The wheels of a toy robot have small free rollers round their rims, so that it can slide sideways. This part is the hard middle of one roller: it turns on a fixed pin and carries a soft tread.

- Pin: stainless steel, 1.5 mm across, never oiled.
- The pocket's end walls are 10.6 mm apart.
- A TPU tread is moulded round the part afterwards, 10 mm long, 9 mm across in the middle and about 8 mm toward its rounded ends. The tread must not touch the end walls or creep along.
- Load is 2 N from the floor. At 1.2 m/s sideways the roller turns at about 2,500 rpm.
- Lint is about.
- Rollers are threaded on their pins by hand, and 1.2 million are needed a year.

A dry bearing on steel points to acetal. Pressure is 2 / (1.5 × 10.2) = 0.13 MPa and the bore runs at about 0.23 m/s. The product, 0.03 MPa m/s, is modest for acetal without oil.

The bore is 1.7 mm, which gives 0.2 mm of play on the pin, and both mouths are chamfered because so many are threaded by hand. At 10.2 mm the core stands 0.1 mm out of the tread at each end, so hard plastic meets the pocket's walls and the soft tread does not drag.

TPU bonds poorly to acetal, so shape must hold it. A ring 5 mm across and 3 mm long stands on the 4 mm body and stops the tread from creeping endwise. The ring is round, so against twisting there is only the grip of the shrunk tread, which is enough for a free roller. About 2 mm of tread is left over core and ring alike.

It is injection moulded, parted on the ring, where the tread hides the gate mark.

The part in build123d (millimetres):

```python
"""Roller core."""

import math
from build123d import *

DRAFT = 1.0
FINE_DRAFT = 0.6  # post()'s default; the bore here is straight
CORE_D, CORE_L, CORE_BORE, CORE_KEY_D, CORE_KEY_L = 4, 10.2, 1.7, 5, 3


def lean(height, angle=DRAFT):
    return abs(height) * math.tan(math.radians(angle))


def section(*corners, plane=Plane.XZ):
    """A closed outline. A corner is (u, v) or (u, v, radius); a list of points is a smooth curve through them."""
    runs = [corner if isinstance(corner, list) else [corner[:2]] for corner in corners]
    with BuildSketch() as sketch:
        with BuildLine():
            for run, following in zip(runs, runs[1:] + runs[:1]):
                if len(run) > 1:
                    Spline(*run)
                Line(run[-1], following[0])
        make_face()
        for u, v, radius in (corner for corner in corners if isinstance(corner, tuple) and len(corner) == 3):
            fillet(sketch.vertices().sort_by_distance((u, v, 0))[0], radius)
    return plane * sketch.sketch.face()


def post(d, root, tip, mode=Mode.ADD, draft=FINE_DRAFT):
    """A round boss or cored hole between two heights, d across at its tip and wider by the draft at its root."""
    base = Plane((0, 0, root), z_dir=(0, 0, tip - root))
    if draft:
        add(Solid.make_cone(d / 2 + lean(tip - root, draft), d / 2, abs(tip - root), base), mode=mode)
    else:
        add(Solid.make_cylinder(d / 2, abs(tip - root), base), mode=mode)


def hole(d, z0, z1):
    """A short straight hole."""
    post(d, z0, z1, Mode.SUBTRACT, 0)


def lead_in(d, z, way, size=0.3):
    """A chamfer at the mouth of a hole that opens up (1) or down (-1) at z."""
    add(Solid.make_cone(d / 2 + size, d / 2 - size, 2 * size, Plane((0, 0, z), z_dir=(0, 0, -way))), mode=Mode.SUBTRACT)


with BuildPart() as core:
    radius, half, key = CORE_D / 2, CORE_L / 2, CORE_KEY_L / 2
    outline = [(CORE_KEY_D / 2 - 0.05, key), (radius + 0.05, key), (radius, half)]
    revolve(section((CORE_KEY_D / 2, 0), *outline, (0, half), (0, -half), *[(r, -z) for r, z in outline[::-1]]), Axis.Z)
    hole(CORE_BORE, -half, half)
    lead_in(CORE_BORE, half, 1)
    lead_in(CORE_BORE, -half, -1)

result = core.part
```
